Behind the front of a benchtop chiller stands a wall that carries the condenser and ties the cabinet together. Millimetres: x back from the cabinet's front, y from the centreline, z from the bench.

- Base: deck z 20, M6 bolts at x 58, y 0 and ±135.
- Front panel: its ears end at x 44.6, y ±161 to ±184, up to z 514. M4 screws pass from behind at y ±168, z 100, 300, 490.
- Side panels: tongues at x 45.8 to 47, y ±162 to ±172, enter the deck.
- Condenser: fins 234 × 224, centred at z 155, behind the wall. M4 screws at y ±141, z 60 and 250. Air must pass through the fins.
- Power board: 166 × 51, centred at z 478, withdrawn rearwards with its wires. Cover screws M4, y ±128, z 501.
- Wired looms, 16 thick, cross at y ±101 near the top.
- Wiring on the wall's front, to the left (+y): M4 earth studs at y 150, z 420 and 440, on bare steel; a push-in tie mount at y 101, z 430.
- Console flange: underside z 512.8, M4 screws at x 21, y ±127.
- 3,000 yearly.

Nearly everything at the front meets this wall, so it is one sheet with a flange at each end. It is 1.2 mm DC01 steel, punched on the turret, bent and powder-coated. Paint is masked round the two earth studs, so that their terminals meet bare steel.

The condenser's opening is 232 × 222 mm, 1 mm inside the fin pack on every side, so air is led into the fins and not round them.

The foot runs 25 mm back along the deck and takes the three bolts. It ends at y ±155, 7 mm from the side panels' tongues. The top flange runs forward to x 12 under the console. At ±160 it passes between the front panel's ears with 1 mm to spare.

The upper opening, 169 × 56.5 mm, lets the power board out, and it is wider beside the left loom for the wires. A 24 mm wide notch for each 16 mm loom runs up through the top bend. Clinch nuts give the M4 screws of condenser, cover and console a thread that 1.2 mm sheet can't.

CAD program (CadQuery, mm):

```python
"""Bulkhead."""

import cadquery as cq

SIDES = (-1, 1)
HW = 184
H = 514
T, R = 1.2, 2  # panel sheet, inside bend radius
BEND = R + T
CLINCH = 5.4  # hole for a self-clinching M4 nut
DECK = 20
BASE_HW = HW - T - 0.4
BULK = 44.6  # front face of the bulkhead
BACK = BULK + T
EAR_Y = 168
EAR_Z = 490
FRONT_SCREW_Z = (100, 300)
LID_PIN_X = 21
LID_PIN_Y = 127
LOOM_Y = 101
ACCESS_SCREW = (128, 501)
POWER_W = 166
POWER_H = 51
POWER_Z = 478
COIL_Z = 155
TUBE_PITCH = 28
TUBE_LEVELS = 8
FIN = 0.15
FIN_PITCH = 3
FINS = 79
COIL_HW = ((FINS - 1) * FIN_PITCH + FIN) / 2
COIL_H = TUBE_PITCH * TUBE_LEVELS / 2 + 1
COIL_SCREW = (141, 95)
FOOT_BOLTS = [(58, y) for y in (-135, 0, 135)]
FRONT_SCREWS = [(s * EAR_Y, z) for s in SIDES for z in (*FRONT_SCREW_Z, EAR_Z)]
ACCESS_SCREWS = [(s * ACCESS_SCREW[0], ACCESS_SCREW[1]) for s in SIDES]
COIL_SCREWS = [(s * COIL_SCREW[0], COIL_Z + k * COIL_SCREW[1]) for s in SIDES for k in SIDES]
LID_PINS = [(LID_PIN_X, s * LID_PIN_Y) for s in SIDES]
EARTHS = [(150, 420), (150, 440)]
MOUNT_HOLE = 4.8
PUSH_MOUNT = (LOOM_Y, 430)  # nylon saddle for cable ties, which keeps the wires off the steel


def holes(d, plane, origin, places):
    """Cutters for holes through the sheet."""
    return cq.Workplane(plane, origin=origin).pushPoints(places).circle(d / 2).extrude(T)


def window(w, h, z):
    """Cutter for a rectangular opening in the web, centred at height z."""
    return cq.Workplane("YZ", origin=(BULK, 0, z)).rect(w, h).extrude(T)


web = cq.Workplane("XY", origin=(BULK, 0, DECK + BEND)).box(
    T, 2 * BASE_HW, H - T - BEND - (DECK + BEND), centered=(False, True, False)
)

top_flange = (
    cq.Workplane("XZ")
    .moveTo(BACK, 400)
    .lineTo(BACK, H - T - BEND)
    .tangentArcPoint((BACK - BEND, H - T), relative=False)
    .lineTo(12, H - T)
    .lineTo(12, H - 2 * T)
    .lineTo(BACK - BEND, H - 2 * T)
    .tangentArcPoint((BULK, H - T - BEND), relative=False)
    .lineTo(BULK, 400)
    .close()
    .extrude(160, both=True)
)

foot_flange = (
    cq.Workplane("XZ")
    .moveTo(BULK, 100)
    .lineTo(BULK, DECK + BEND)
    .tangentArcPoint((BULK + BEND, DECK), relative=False)
    .lineTo(70, DECK)
    .lineTo(70, DECK + T)
    .lineTo(BULK + BEND, DECK + T)
    .tangentArcPoint((BACK, DECK + BEND), relative=False)
    .lineTo(BACK, 100)
    .close()
    .extrude(155, both=True)
)

bulkhead = web.union(top_flange).union(foot_flange)

bulkhead = bulkhead.cut(window(2 * COIL_HW - 2, 2 * COIL_H - 4, COIL_Z))
bulkhead = bulkhead.cut(window(POWER_W + 3, POWER_H + 5.5, POWER_Z - 1.25))

# the wired board comes out with its loom
bulkhead = bulkhead.cut(
    cq.Workplane("XY", origin=(BULK, 0, 486)).box(
        T, LOOM_Y, POWER_Z + POWER_H / 2 + 1.5 - 486, centered=False
    )
)
for s in SIDES:
    bulkhead = bulkhead.cut(
        cq.Workplane("XY", origin=(36, s * LOOM_Y, 486)).box(
            BACK - 36, 24, H - 486, centered=(False, True, False)
        )
    )

# clinch nuts, earth studs and the tie mount
bulkhead = (
    bulkhead.cut(holes(CLINCH, "YZ", (BULK, 0, 0), COIL_SCREWS + ACCESS_SCREWS))
    .cut(holes(CLINCH, "XY", (0, 0, H - 2 * T), LID_PINS))
    .cut(holes(4, "YZ", (BULK, 0, 0), EARTHS))
    .cut(holes(MOUNT_HOLE, "YZ", (BULK, 0, 0), [PUSH_MOUNT]))
)

# screws of the front panel and bolts of the feet
bulkhead = bulkhead.cut(holes(4.8, "YZ", (BULK, 0, 0), FRONT_SCREWS)).cut(
    holes(6.6, "XY", (0, 0, DECK), FOOT_BOLTS)
)

result = bulkhead
```
